Under the table of a welding bench, a keyboard of 440 x 136 x 20 mm slides out 210 mm on a tray. Take the centreline of its two ball slides as datum. Their inner faces are 480 mm apart, each with two M4 threads on that line, 45 and 265 mm behind the drawer's front sheet. The front sheet is 1.5 mm steel and leans 14° from upright, its foot toward the operator. The tray must pass an opening that reaches 26 mm below the datum and 40 mm above it. The keyboard's lead leaves to the rear. A hand may lean on the front edge with 100 N. Volume is 200 a year.

A shallow folded box does this in one piece of 1.5 mm DC01, cut by laser, bent and powder coated. It is 480 mm wide to fill the space between the slides.

The sides are 42 mm high, from 20 mm below the slide line to 22 above, so they pass the opening with 6 mm to spare below. They stiffen the floor and take the four 4.5 mm screw holes. A 100 N hand on the front edge puts 100 x 265 / 220 / 2 = 60 N on each front screw. Their front edges are cut to the 14° lean, so the front sheet lies against them and can be welded on.

The back is folded up only 25 mm. It stops the keyboard sliding off, and the lead passes over it. The flanges stop 1 mm short of the floor's rear corners, so they fold without touching.

CAD program (CadQuery, mm):

```python
"""Drawer tray. z = 0 is the underside of its floor, 20 below the slides' centreline, and x = 0 its middle.
y runs to the rear; on the slides' centreline the inside of the front sheet is at y = -514.7."""

from math import atan2, cos, degrees, radians, tan
import cadquery as cq

CLEARANCE = {3: 3.4, 4: 4.5, 5: 5.5, 6: 6.6, 8: 9}
SKIN = 1.5
FRONT = -480
TABLE_Z, TABLE_T = 730, 12
TOP = TABLE_Z - TABLE_T
SKIN_TOP = TOP - 1  # the bench's front ends 1 below the table
NOSE_Z = 601
NOSE = 29
FACET = 20
SLOPE = degrees(atan2(NOSE, SKIN_TOP - NOSE_Z))
TRAY_W, TRAY_Z, TRAY_H, TRAY_BACK = 480, 632, 42, -200
SLIDE_Y = -340
SLIDE_Z = 652


def setback(angle, t=SKIN):
    """From the sharp outer corner to where the bend begins."""
    return 2 * t * tan(radians(abs(angle)) / 2)


MEMBER_HOLES = [(SLIDE_Y + y, SLIDE_Z - TRAY_Z) for y in (-130, 90)]


def behind_fascia(z):
    """The y of the inside of the drawer's front sheet at height z above the ground."""
    return FRONT - FACET - (SKIN_TOP - z) * tan(radians(SLOPE)) + SKIN / cos(radians(SLOPE))


def make_drawer_tray():
    bend = setback(90)
    inner = bend - SKIN
    half, rise = TRAY_W / 2 - bend, TRAY_H - bend
    near, far = behind_fascia(TRAY_Z + bend), TRAY_BACK
    lean, long = rise * tan(radians(SLOPE)), far - near - 1

    floor = (
        cq.Workplane("XY", origin=(0, near, 0))
        .rect(2 * half, far - near)
        .extrude(SKIN)
        .translate((0, (far - near) / 2, 0))
    )

    # floor and side walls, folded up
    sides = (
        cq.Workplane("XZ", origin=(0, far - 1, 0))
        .moveTo(-TRAY_W / 2, TRAY_H)
        .lineTo(-TRAY_W / 2, bend)
        .tangentArcPoint((bend, -bend))
        .lineTo(half, 0)
        .tangentArcPoint((bend, bend))
        .lineTo(TRAY_W / 2, TRAY_H)
        .lineTo(TRAY_W / 2 - SKIN, TRAY_H)
        .lineTo(TRAY_W / 2 - SKIN, bend)
        .tangentArcPoint((-inner, -inner))
        .lineTo(-half, SKIN)
        .tangentArcPoint((-inner, inner))
        .lineTo(SKIN - TRAY_W / 2, TRAY_H)
        .close()
        .extrude(long)
    )

    # the walls' front edges lean back with the fascia
    slant = (
        cq.Workplane("YZ")
        .polyline([(near, bend), (near + lean, TRAY_H), (near - 1, TRAY_H), (near - 1, bend)])
        .close()
        .extrude(TRAY_W, both=True)
    )

    # rear flange
    back = (
        cq.Workplane("YZ", origin=(1 - half, 0, 0))
        .moveTo(far - 1, 0)
        .lineTo(far, 0)
        .tangentArcPoint((bend, bend))
        .lineTo(far + bend, bend + 22)
        .lineTo(far + inner, bend + 22)
        .lineTo(far + inner, bend)
        .tangentArcPoint((-inner, -inner))
        .lineTo(far - 1, SKIN)
        .close()
        .extrude(2 * (half - 1))
    )

    holes = (
        cq.Workplane("YZ")
        .pushPoints(MEMBER_HOLES)
        .circle(CLEARANCE[4] / 2)
        .extrude(TRAY_W, both=True)
    )

    return sides.cut(slant).union(floor).union(back).cut(holes)


result = make_drawer_tray()
```
